- Carriage of a linear axis: joins ball nut, guide block and the customer's payload.
- Datum: screw axis; heights from it.
- Nut: barrel 28 × 32, then a flange toward the motor, 48 round, flats 40 apart up and down. Six M5 × 20 screws through 10 mm on a 38 circle, at 0, ±45, 180 and ±135 degrees from horizontal. The screw is 16 across.
- Guide block: top 17.5 below the axis, 27 wide, 35.3 long overall; M3 threads 3.5 deep, 20 across × 15 along. It bears 13.7 N m of pitch.
- Rail top 22.5 below, base top 30 below.
- The tail face is the end stop, against a plate reaching 15 above the axis.
- Payload: 20 kg, centred, on M4 screws; 450 N running thrust at the load face.
- A sensor flag on one side, two M3.
- 1,000 a year, indoors.

The guide's screws, 20 mm apart, would run into the 28 mm barrel, so guide and nut sit one behind the other. The guide's centre is 18.2 mm from the tail face, which keeps its end 0.5 mm behind the stop. The nut's seat starts at 29 mm, and the block comes out 62 long.

Pitch then is 196 N × 12.8 mm plus 450 N × 20 mm, or 11.5 N m of the 13.7 allowed. That is why the load face is only 20 mm above the axis, 5 mm over the end plate.

The seat is 28.3 mm, so the nut finds the screw's line before its flange is tightened. The M3 × 35 screws come from above, sunk 5.5 mm, and pass 0.5 mm from the turning screw's crest. The payload threads are on 40 × 45: at 30 across they would break into the flange threads.

Milled from 6061-T6 and black anodised. The underside, with its 30 mm channel for the guide, is cut first and is the datum for bore and load face.

The part in FreeCAD (millimetres):

```python
"""Nut block. The origin is on the screw axis at the tail face; y points up and z toward the motor."""

import FreeCAD as App
import Part
from FreeCAD import Vector
import math

PITCH = {2: 0.4, 2.5: 0.45, 3: 0.5, 4: 0.7, 5: 0.8, 6: 1}
CLEARANCE = {2: 2.2, 2.5: 2.7, 3: 3.4, 4: 4.5, 5: 5.5}
CBORE_D = {2.5: 4.8, 3: 6, 4: 8}
DRILL_ANGLE = 140
LEAD_IN = 0.5  # mouth of the nut's seat
AXIS_H = 50  # screw axis above the base's underside
BASE_H = 20
SEAT_DEPTH = 0.5
GUIDE_TOP = 13
GUIDE_HOLES = (20, 15)
NUT_D = 28
NUT_L = 42
FLANGE_T = 10
FLANGE_PCD = 38
FLANGE_HOLES = [(FLANGE_PCD / 2 * math.cos(math.radians(a)), FLANGE_PCD / 2 * math.sin(math.radians(a))) for a in (-45, 0, 45, 135, 180, 225)]
BLOCK_W, BLOCK_H, BLOCK_L = 48, 40, 62
CHANNEL_W, SCREW_WAY_D = 30, 18.5
NUT_SEAT_D, NUT_SEAT = NUT_D + 0.3, NUT_L - FLANGE_T + 1  # the nut finds the screw's line before its flange is tightened
FLANGE_THREAD = 12
GUIDE_AT = 18.2  # from the tail face to the middle of the guide block, whose seal screws stay behind that face
GUIDE_SCREWS = [(i * GUIDE_HOLES[0] / 2, GUIDE_AT + k * GUIDE_HOLES[1] / 2) for i in (-1, 1) for k in (-1, 1)]
BLOCK_CBORE = 5.5
LOAD_HOLES = [(i * 20, BLOCK_L / 2 + k * 22.5) for i in (-1, 1) for k in (-1, 1)]  # M4 on 40 x 45
LOAD_THREAD = 8
FLAG_HOLES, FLAG_THREAD = [(y, BLOCK_L / 2) for y in (-5, 5)], 5  # M3, for a sensor flag
RAIL_Z = BASE_H - SEAT_DEPTH
CHANNEL_DEPTH = RAIL_Z + GUIDE_TOP - (AXIS_H - BLOCK_H / 2)


def radial(r, y, z):
    """A place on a piece's side, whose z points outward along x."""
    return App.Placement(Vector(r, y, z), App.Rotation(Vector(0, 1, 0), 90))


def upward(x, y, z):
    """A place on a piece's top, whose z points up."""
    return App.Placement(Vector(x, y, z), App.Rotation(Vector(1, 0, 0), -90))


def turned(points):
    """A solid of revolution about z from (radius, z) corners."""
    corners = [Vector(r, 0, z) for r, z in points]
    profile = Part.Face(Part.makePolygon(corners + corners[:1]))
    return profile.revolve(Vector(0, 0, 0), Vector(0, 0, 1), 360)


def tap_drill(size):
    return size - PITCH[size]


def drilled_depth(size, thread):
    return thread + 3 * PITCH[size]


def point(d):
    """Length of a drill's point."""
    return d / 2 / math.tan(math.radians(DRILL_ANGLE / 2))


def blind_hole(d, depth, drill_d, drill_depth):
    """A tapped or reamed hole down from z = 0, with its pilot hole and the drill's point."""
    return turned([(0, 0), (d / 2, 0), (d / 2, -depth), (drill_d / 2, -depth), (drill_d / 2, -drill_depth), (0, -drill_depth - point(drill_d))])


def tapped_hole(size, thread):
    return blind_hole(size, thread, tap_drill(size), drilled_depth(size, thread))


def seat(d, depth, lead_in=LEAD_IN):
    """A flat-bottomed bore down from z = 0 with a chamfered mouth."""
    return turned([(0, 0), (d / 2 + lead_in, 0), (d / 2, -lead_in), (d / 2, -depth), (0, -depth)])


block = Part.makeBox(BLOCK_W, BLOCK_H, BLOCK_L, Vector(-BLOCK_W / 2, -BLOCK_H / 2, 0))
block = block.cut(Part.makeBox(CHANNEL_W, 2 * CHANNEL_DEPTH, BLOCK_L, Vector(-CHANNEL_W / 2, -BLOCK_H / 2 - CHANNEL_DEPTH, 0)))
block = block.cut(Part.makeCylinder(SCREW_WAY_D / 2, BLOCK_L))
block = block.cut(seat(NUT_SEAT_D, NUT_SEAT).translated(Vector(0, 0, BLOCK_L)))
for x, y in FLANGE_HOLES:
    block = block.cut(tapped_hole(5, FLANGE_THREAD).translated(Vector(x, y, BLOCK_L)))
for x, z in GUIDE_SCREWS:
    top, down = Vector(x, BLOCK_H / 2, z), Vector(0, -1, 0)
    block = block.cut(Part.makeCylinder(CLEARANCE[3] / 2, BLOCK_H, top, down))
    block = block.cut(Part.makeCylinder(CBORE_D[3] / 2, BLOCK_CBORE, top, down))
for x, z in LOAD_HOLES:
    block = block.cut(tapped_hole(4, LOAD_THREAD).transformed(upward(x, BLOCK_H / 2, z).toMatrix()))
for y, z in FLAG_HOLES:
    block = block.cut(tapped_hole(3, FLAG_THREAD).transformed(radial(BLOCK_W / 2, y, z).toMatrix()))

result = block.removeSplitter()
Part.show(result)
```
